- Roof and side walls for the front of a crawler's free-flooding cage, which is lowered over the finished machine.
- Datum: the seam to the middle section, the centreline, and the roof's top. The cage is 530 mm wide and its sides end 325 mm down.
- M4 threads in the frame under the roof: 12 mm ahead of the seam, at ±242 mm; they may be a little out of place.
- M3 threads behind each side: 9 mm ahead of the seam, and 40, 95, 150 and 260 mm down.
- The screws also earth the cage, as 540 V DC runs beneath it.
- A sloping nose panel meets it from 199 mm ahead at roof height to 324.5 mm ahead and 99 mm down, and drops straight down from there.
- A drive barrel 70 mm across passes through each side, 228 mm ahead and 263 mm down. Its flange begins 266 mm from the centreline.
- Roof and sides must be mostly open, to be backed by mesh.
- Salt water, knocks. 100 a year.

One folded sheet makes the roof and both sides, so there is no weld along the upper corners. DC01 sheet, 1.52 mm thick, is laser-cut and folded down twice at a 2 mm inner radius. It is powder-coated only once the nose and the mesh are welded on, with the spots under the screw heads masked, so that the screws earth it.

Because the cage comes down from above, a round hole for the barrel is impossible. Each side has a slot open at the bottom, 82 mm wide, which leaves 6 mm either side of the barrel. The walls stay flat there, as the barrel's flange is only about 1 mm outside them.

The front edges follow the nose's slope, so the nose can be welded along them. Windows open the roof over 486 x 136 mm and most of each side above the barrel; the borders left round them carry the mesh.

Holes are 3.4 mm for the M3 screws, and 5.5 mm for the M4 ones that meet the welded frame.

The part in OpenSCAD (millimetres):

```openscad
// Front cowl. x runs across from the centreline, y forward and z up; the seam lies at y = 274 and the roof's top at z = 520.

$fn = 96;
eps = 0.01;

CLEAR_3 = 3.4;
LOOSE_4 = 5.5;  // holes that meet the welded frame
SPROCKET = [502, 257];
HOOPS = [-180, 258];
HOOP_X = 242;
SHEET = 1.52;
FOLD_R = 2;
CAGE_X = 265;
ROOF_Z = 520;
CAGE_FRONT = 600;
CAGE_LOW = 195;
SEAMS = [-192, 274];
SEAM_GAP = 0.3;
NOSE_Y = 473;
NOSE_Z = 421;
IN_X = CAGE_X - SHEET;
IN_Z = ROOF_Z - SHEET;
IN_FRONT = CAGE_FRONT - SHEET;
FOLD_X = IN_X - FOLD_R;
FOLD_Z = IN_Z - FOLD_R;
NOSE_SLOPE = atan2(IN_Z - NOSE_Z, IN_FRONT - NOSE_Y);
SEAM_SCREW_ZS = [480, 425, 370, 260];
SEAM_SCREW_OFF = 9;
COWL_SCREW_OFF = 28;
FRONT_MESH_H = 152;
FRONT_WINDOW_W = 486;
FRONT_ROOF_MESH_Y = 372;
BARREL_D = 70;

start = SEAMS[1] + SEAM_GAP;
y = SPROCKET[0];
z = SPROCKET[1];
half = BARREL_D / 2 + 6;

function xy(p) = [p[0], p[1]];
function unit(v) = v / norm(v);

// The arc that rounds corner p, between its neighbours a and b.
function corner(a, p, b, r) =
    let (
        u = unit(xy(a) - xy(p)),
        v = unit(xy(b) - xy(p)),
        h = acos(u * v) / 2,
        c = xy(p) + unit(u + v) * r / sin(h),
        t = xy(p) + u * r / tan(h) - c,
        from = atan2(t[1], t[0]),
        sweep = -sign(cross(u, v)) * (180 - 2 * h),
        steps = ceil($fn / 4)
    )
    [for (i = [0 : steps]) c + r * [cos(from + sweep * i / steps), sin(from + sweep * i / steps)]];

// A polygon through corners [x, y], or [x, y, radius] where one is rounded.
module outline(points) {
    n = len(points);
    polygon([
        for (i = [0 : n - 1])
            each len(points[i]) == 2
                ? [points[i]]
                : corner(points[(i + n - 1) % n], points[i], points[(i + 1) % n], points[i][2])
    ]);
}

// An arch across the cowl, with its top corners rounded by r.
module arch(r, low) {
    hull() {
        for (way = [1, -1])
            translate([way * FOLD_X, FOLD_Z]) circle(r);
        translate([-FOLD_X - r, low]) square([2 * (FOLD_X + r), FOLD_Z - low]);
    }
}

// The roof, its bends and the two side walls, seen from the front.
module folded_sheet() {
    difference() {
        arch(FOLD_R + SHEET, CAGE_LOW - 1);
        arch(FOLD_R, CAGE_LOW - 2);
    }
}

// The cowl seen from the side, with the side windows and seam screw holes.
module side() {
    difference() {
        outline([
            [start, ROOF_Z + 1], [start, CAGE_LOW],
            [y - half, CAGE_LOW, 4], [y - half, z + half, 30],
            [y + half, z + half, 30], [y + half, CAGE_LOW, 4],
            [IN_FRONT, CAGE_LOW], [IN_FRONT, NOSE_Z, FOLD_R],
            [NOSE_Y + FOLD_R / tan(NOSE_SLOPE), FOLD_Z],
            [NOSE_Y, FOLD_Z], [NOSE_Y, ROOF_Z + 1]
        ]);
        polygon([[298, 316], [580, 316], [580, 412], [467, 500], [298, 500]]);
        for (screw_z = SEAM_SCREW_ZS)
            translate([SEAMS[1] + SEAM_SCREW_OFF, screw_z]) circle(d = CLEAR_3);
    }
}

difference() {
    intersection() {
        translate([0, CAGE_FRONT, 0])
            rotate([90, 0, 0])
                linear_extrude(CAGE_FRONT - start + 1) folded_sheet();
        rotate([90, 0, 90])
            linear_extrude(2 * CAGE_X + 2, center = true) side();
    }

    // roof window
    translate([-FRONT_WINDOW_W / 2, FRONT_ROOF_MESH_Y - (FRONT_MESH_H - 16) / 2, IN_Z - eps])
        cube([FRONT_WINDOW_W, FRONT_MESH_H - 16, SHEET + 2 * eps]);

    // roof screws
    for (way = [1, -1])
        translate([way * HOOP_X, HOOPS[1] + COWL_SCREW_OFF, IN_Z - eps])
            cylinder(d = LOOSE_4, h = SHEET + 2 * eps);
}
```
